Your part covers a servo motor's brake and carries the encoder behind it. Distances run rearward from the joint with the connector ring.

- Connector ring: spigot 91.92 mm across, 5 long, with an O-ring; four M4 threads, 8.6 deep, at 50 mm radius, 0° and every 90°; a 3 mm pin at 51.5 mm, 202.5°.
- Brake: flange 66 mm across, body and armature 52. Its 21 mm hub ends at 33.5; a nut 18.5 mm across its corners ends at 38.5, and the shaft runs on.
- Encoder: two M3 screws at 28.2 mm radius, 90 and 270°, on a face at 41.5. Its plug, 12 × 8 mm in section, must pass forward at about 27 mm radius, 23°.
- Encoder cap: flange 83.9 mm on the same face, seal at 35.5 mm radius, four M3 screws at 39 mm, 45° and every 90°.

The encoder weighs 0.18 kg; no drive torque passes here. IP64, 130 mm diameter at most, 400 a year.

With hardly any load, the interfaces set the shape: a cup 110 mm across and 42.5 long, turned from 6061 bar.

The 92 mm bore slides over the connector ring's spigot and leaves a 9 mm wall. That is enough for M4 screws running its whole length, with their heads sunk 5 mm into the rear.

The floor is 8 mm thick. The M3 threads for cap and encoder are 5.4 deep and end blind in it. The brake's nut stands in a 26 mm centre hole, with about 3.8 mm clear round its corners.

The encoder's plug goes through a 12 × 16 mm slot, 2 mm clear on each side of its 8 mm thickness. The slot's edges are chamfered 0.5 for the cable, and its outer corners stay inside the cap's seal.

A recess 1 mm deep and 84 mm across centres the cap. The outer rear edge is rounded 3 mm.

CAD program (OpenSCAD, mm):

```openscad
// Brake housing. Its rear end lies on z = 0, and the joint with the connector ring on z = 42.5.

$fn = 96;
BODY_FN = 360;
eps = 0.01;

EDGE = 0.3;  // a broken edge
LEAD = 0.6;  // a lead-in chamfer
PITCH = 0.5;  // M3
CLEAR = 4.5;  // M4
COUNTERBORE = 7.5;  // for M4 heads
DRILL_POINT = 140;
RUN_OUT = 0.6;
CLOCK_D = 3;  // the dowel that clocks each housing on the next
CLOCK_L = 8;
CLOCK_DEPTH = CLOCK_L / 2 + 0.5;
CAP_SUNK = 1;
BRAKE_HOUSING_H = 42.5;
BODY_D = 110;
TIE_R = 50;
BRAKE_HOUSING_SCREW_ANGLES = [0, 90, 180, 270];
REAR_CLOCK = [51.5, 202.5];
REAR_SPIGOT_D = 92;
BRAKE_HOUSING_SCREW_SEAT = 5;
ENCODER_CABLE_ANGLE = 23;
REAR_ROUND = 3;
REAR_FLOOR = 9;
REAR_SHAFT_HOLE = 26;
REAR_SLOT_R = 27;
REAR_SLOT = [12, 16, 3.5];  // the encoder's plug passes through it
REAR_SLOT_EDGE = 0.5;
CAP_FLANGE_D = 84;
CAP_SCREW_R = 39;
CAP_SCREW_ANGLES = [45, 135, 225, 315];
REAR_THREAD = 5.4;  // M3, for the cap and the encoder
ENCODER_SCREW_R = 28.2;
ENCODER_SCREW_ANGLES = [90, 270];


module polar(r, angles) {
    for (a = angles)
        rotate([0, 0, a]) translate([r, 0, 0]) children();
}

module half_section() {
    body = BODY_D / 2;
    flange = CAP_FLANGE_D / 2;
    shaft = REAR_SHAFT_HOLE / 2;
    spigot = REAR_SPIGOT_D / 2;
    polygon(concat(
        [[flange + EDGE, 0]],
        [for (i = [0:24]) let (a = -90 + i * 90 / 24)
            [body - REAR_ROUND + REAR_ROUND * cos(a), REAR_ROUND + REAR_ROUND * sin(a)]],
        [
            [body, BRAKE_HOUSING_H - EDGE],
            [body - EDGE, BRAKE_HOUSING_H],
            [spigot + LEAD, BRAKE_HOUSING_H],
            [spigot, BRAKE_HOUSING_H - LEAD],
            [spigot, REAR_FLOOR],
            [shaft + EDGE, REAR_FLOOR],
            [shaft, REAR_FLOOR - EDGE],
            [shaft, CAP_SUNK + EDGE],
            [shaft + EDGE, CAP_SUNK],
            [flange, CAP_SUNK],
            [flange, EDGE]
        ]
    ));
}

// A chamfered hole from z = 0 down, which ends in the point of its drill.
module hole(d, depth, core, core_depth, mouth = EDGE) {
    point_length = core / 2 / tan(DRILL_POINT / 2);
    rotate_extrude()
        polygon([
            [0, -core_depth - point_length],
            [core / 2, -core_depth],
            [core / 2, -depth],
            [d / 2, -depth],
            [d / 2, -mouth],
            [d / 2 + mouth + eps, eps],
            [0, eps]
        ]);
}

module tapped(d, thread) {
    hole(d, thread, d - PITCH, thread + 1.5 * PITCH + 0.1, mouth = 0);
}

module reamed(d, depth) {
    hole(d, depth, d - 0.2, depth + RUN_OUT);
}

module screw_hole() {
    translate([0, 0, -eps]) {
        cylinder(d = CLEAR, h = BRAKE_HOUSING_H + 2 * eps);
        cylinder(d = COUNTERBORE, h = BRAKE_HOUSING_SCREW_SEAT + eps);
    }
}

// A rounded rectangle whose sides flare by the change in corner radius.
module slot_layer(z, h, r1, r2) {
    x = REAR_SLOT[0] / 2 - REAR_SLOT[2];
    y = REAR_SLOT[1] / 2 - REAR_SLOT[2];
    hull()
        for (i = [-x, x], j = [-y, y])
            translate([i, j, z]) cylinder(r1 = r1, r2 = r2, h = h);
}

module cable_slot() {
    r = REAR_SLOT[2];
    flare = REAR_SLOT_EDGE + eps;
    slot_layer(CAP_SUNK - eps, REAR_FLOOR - CAP_SUNK + 2 * eps, r, r);
    slot_layer(CAP_SUNK - eps, flare, r + flare, r);
    slot_layer(REAR_FLOOR - REAR_SLOT_EDGE, flare, r, r + flare);
}


difference() {
    rotate_extrude($fn = BODY_FN) half_section();

    polar(TIE_R, BRAKE_HOUSING_SCREW_ANGLES) screw_hole();

    translate([0, 0, CAP_SUNK]) {
        polar(CAP_SCREW_R, CAP_SCREW_ANGLES)
            rotate([180, 0, 0]) tapped(3, REAR_THREAD);
        polar(ENCODER_SCREW_R, ENCODER_SCREW_ANGLES)
            rotate([180, 0, 0]) tapped(3, REAR_THREAD);
    }

    polar(REAR_SLOT_R, [ENCODER_CABLE_ANGLE]) cable_slot();

    translate([0, 0, BRAKE_HOUSING_H])
        polar(REAR_CLOCK[0], [REAR_CLOCK[1]]) reamed(CLOCK_D, CLOCK_DEPTH);
}
```
